Design a toothed pulley for the two wrist belts of a robot arm. Each belt joins two equal pulleys, so one design serves all four places: 2400 a year.

The belts are HTD, 3 mm pitch and 6 mm wide, on centres of 144 and 102 mm. Every shaft is 8 mm, with a 2 × 2 × 6 parallel key and, opposite it, a flat 0.5 mm deep. Peak torque is about 0.5 N m at up to 5000 rpm, and it reverses all day, so there must be no play on the shaft. On each belt the two pulleys are mounted facing opposite ways. Keep it light, because its inertia counts against the motor. It runs dry under a closed cover.

Twenty teeth give a 19.1 mm pitch diameter, and 0.5 N m then pulls the belt with about 52 N. The size also leaves metal over the key: the keyway ends 5 mm from the axis and the groove roots lie at 7.9, so 2.9 mm remains.

One flange is enough. The two pulleys of a belt face opposite ways, so each guards one edge. The flange is 22 across and 1 thick beside a 7 mm toothed face, which gives the 6 mm belt some room.

The key drives, and an M3 set screw on the flat takes up its play when the torque reverses. The screw goes in through the toothed face; at 4 mm long it ends below the groove roots, clear of the belt. The blank is turned from 6061 for low inertia, the grooves are milled, and the keyway is broached.

The part in build123d (millimetres):

```python
"""Wrist pulley."""

import math
from dataclasses import dataclass
from build123d import *

UP = (0, 0, 1)
DOWN = (0, 0, -1)
FORE = (1, 0, 0)
PITCH = {2.5: 0.45, 3: 0.5, 4: 0.7, 5: 0.8, 6: 1, 8: 1.25}
PLAY = 0.04
TIGHT = 0.01


@dataclass(frozen=True)
class Holes:
    """Like holes: their mouths, the way out of the metal, diameter and depth (of the thread, if tapped)."""
    spots: tuple
    out: tuple
    d: float
    depth: float
    kind: str = "drill"  # drill, ream, tap, recess, seat, groove or notch
    blind: bool = False
    head: tuple = ()  # counterbore: diameter, depth
    lead: float = 0  # chamfer at the mouth


@dataclass(frozen=True)
class Round:
    """A turned shape on z = 0: steps of (diameter, up to z); two diameters make a taper."""
    outside: tuple
    inside: tuple = ()
    edge: float = 0.5
    grooves: tuple = ()  # diameter, from, to
    threads: tuple = ()  # male, diameter, pitch, from, to


@dataclass(frozen=True)
class Pulley:
    """An HTD pulley with one flange, which lies on z = 0."""
    teeth: int
    pitch: int
    width: float
    flange: float
    bore: float
    screw: float = 0

    @property
    def d(self):
        return round(self.teeth * self.pitch / math.pi - 2 * HTD[self.pitch]["cord"], 2)


def circle(d, count, start=0, at=(0, 0)):
    return tuple(polar(d / 2, start + 360 * k / count, at) for k in range(count))


def polar(r, angle, at=(0, 0)):
    return at[0] + r * math.cos(math.radians(angle)), at[1] + r * math.sin(math.radians(angle))


def on_z(z, points):
    return tuple((x, y, z) for x, y in points)


HTD = {5: {"cord": 0.57, "root": 1.65, "tip": 0.5, "depth": 2.2, "tooth": 1.5, "high": 2.06, "back": 1.7, "belt": 9},  # radii and depth of the groove; radius and height of the tooth
       3: {"cord": 0.38, "root": 0.95, "tip": 0.3, "depth": 1.3, "tooth": 0.85, "high": 1.17, "back": 1.2, "belt": 6}}
KEYS = {14: (5, 10, 3, 2.3), **dict.fromkeys((6, 8, 9), (2, 6, 1.2, 1))}  # DIN 6885 A, by shaft: width, length, depth in the shaft and in the hub; a hollow 9 mm shaft elsewhere in the arm takes the next smaller key
WRIST_PULLEY = Pulley(20, 3, 7, 1, 8, 3)
INPUT_SPIGOT, INPUT_CIRCLE = 29, circle(36, 4, 45)
INPUT_PULLEY_HOLES = Holes(on_z(0, INPUT_CIRCLE), DOWN, 3.4, 11.5, head=(6, 3.5))


def outline(circles, inset=0, plane=Plane.XY):
    """The taut line anticlockwise round circles (u, v, radius); a negative radius is a hollow."""
    rounds = [(Vector(u, v), r - inset) for u, v, r in circles]
    normals = [math.atan2((b - a).Y, (b - a).X) - math.acos((r - s) / (b - a).length) for (a, r), (b, s) in zip(rounds, rounds[1:] + rounds[:1])]

    def on(k, angle):
        centre, r = rounds[k % len(rounds)]
        return plane.from_local_coords(centre + Vector(math.cos(angle), math.sin(angle)) * r)
    edges = []
    for k, (_, r) in enumerate(rounds):
        sweep = math.copysign((math.copysign(1, r) * (normals[k] - normals[k - 1])) % math.tau, r)
        edges += [Edge.make_three_point_arc(on(k, normals[k - 1]), on(k, normals[k - 1] + sweep / 2), on(k, normals[k])), Edge.make_line(on(k, normals[k]), on(k + 1, normals[k]))]
    return Wire(edges)


def spun(points, at=(0, 0, 0), axis=UP):
    """A closed section of (radius, height), revolved."""
    return Plane(at, z_dir=axis).location * Solid.revolve(Face(Wire.make_polygon([(r, 0, z) for r, z in points])), 360, Axis.Z)


def drum(points, at=(0, 0, 0), axis=UP):
    return spun([(0, points[0][1]), *points, (0, points[-1][1])], at, axis)


def ring(outer, inner, z0, z1):
    return spun([(inner / 2, z0), (outer / 2, z0), (outer / 2, z1), (inner / 2, z1)])


def block(x, y, z):
    return Solid.make_box(*(abs(b - a) for a, b in (x, y, z)), Plane((min(x), min(y), min(z))))


def stairs(steps, start=0):
    """The (radius, z) corners of a list of steps."""
    points = []
    for d, end in steps:
        first, last = d if isinstance(d, tuple) else (d, d)
        points += [p for p in ((first / 2, start), (last / 2, end)) if p not in points[-1:]]
        start = end
    return points


def section(shape):
    """The outside and the inside of a turned shape, from z = 0 up, with square edges broken."""
    outside, inside = stairs(shape.outside), stairs(shape.inside or ((0, shape.outside[-1][1]),))
    loop, sides = [Vector(p) for p in outside + inside[::-1]], ([], [])
    for k, p in enumerate(loop):
        back, on = loop[k - 1] - p, loop[(k + 1) % len(loop)] - p
        edge = min(shape.edge, 0.5 * back.length, 0.5 * on.length)
        square = p.X > 2.05 and abs(back.dot(on)) < 1e-9 and on.cross(back).Z > 0 and edge >= 0.25
        sides[k >= len(outside)].extend((q.X, q.Y) for q in ((p + back.normalized() * edge, p + on.normalized() * edge) if square else (p,)))
    return sides[0], sides[1][::-1]


def drilled_depth(holes):
    return holes.depth + (3 * PITCH[holes.d] if holes.kind == "tap" and holes.blind else 0)


def cut(*groups):
    """Takes holes out of the piece that is being built."""
    for holes in groups:
        r = holes.d / 2
        mouth = [(holes.head[0] / 2, 0), (holes.head[0] / 2, -holes.head[1]), (r, -holes.head[1])] if holes.head else [(r + holes.lead, 0), (r, -holes.lead)] if holes.lead else [(r, 0)]
        core = [(r - PITCH[holes.d] / 2, z) for z in (-holes.depth, -drilled_depth(holes))] if holes.kind == "tap" and holes.blind else []
        add([drum([*mouth, (r, -holes.depth), *core], spot, holes.out) for spot in holes.spots], mode=Mode.SUBTRACT)


def take(*solids):
    for solid in solids:
        add(solid, mode=Mode.SUBTRACT)


def flat(distance, z0, z1):
    return block((distance, distance + 10), (-10, 10), (z0, z1))


def keyway(bore, length):
    wide, *_, deep = KEYS[bore]
    return block((0, -bore / 2 - deep), (-wide / 2, wide / 2), (0, length))


def turned(shape, holes=(), flats=()):
    outside, inside = section(shape)
    with BuildPart() as piece:
        with BuildSketch(Plane.XZ):
            Polygon(*outside, *inside[::-1], align=None)
        revolve(axis=Axis.Z)
        take(*(ring(d + 4, d, z0, z1) for d, z0, z1 in shape.grooves), *(flat(*f) for f in flats))
        cut(*holes)
    return piece.part


def pulley_blank(pulley):
    top = pulley.flange + pulley.width
    return Round(((round(pulley.d + pulley.pitch + 1), pulley.flange), (pulley.d, top), *(() if pulley.screw else ((INPUT_SPIGOT - PLAY, top + 2),))), ((pulley.bore, top + (0 if pulley.screw else 2)),), 0.3)


def pulley_screw(pulley):
    return Holes(((pulley.d / 2, 0, pulley.flange + pulley.width / 2),), FORE, pulley.screw, (pulley.d - pulley.bore) / 2 + 1, "tap")


def groove_circles(pulley, flank=0.2):
    """Tip, root and tip of each HTD groove."""
    size, r = HTD[pulley.pitch], pulley.d / 2
    root, tip = r - size["depth"] + size["root"], r - size["tip"]
    apart = math.degrees(math.acos((root ** 2 + tip ** 2 - (size["root"] + size["tip"]) ** 2 - flank ** 2) / (2 * root * tip)))
    return [(*polar(far, 360 * (k + 0.5) / pulley.teeth + turn), radius) for k in range(pulley.teeth)
            for far, turn, radius in ((tip, -apart, size["tip"]), (root, 0, -size["root"]), (tip, apart, size["tip"]))]


def on(body, *places):
    return [(body, place) for place in places]


pulley = WRIST_PULLEY

with BuildPart() as piece:
    add(turned(pulley_blank(pulley)))
    with BuildSketch(Plane.XY.offset(pulley.flange)):
        Circle(pulley.d)
        add(Face(outline(groove_circles(pulley), TIGHT)), mode=Mode.SUBTRACT)
    extrude(amount=pulley.width, mode=Mode.SUBTRACT)
    cut(pulley_screw(pulley) if pulley.screw else INPUT_PULLEY_HOLES)
    if pulley.screw:  # the key drives; the set screw takes up its play
        take(keyway(pulley.bore, pulley.flange + pulley.width))

result = piece.part
```
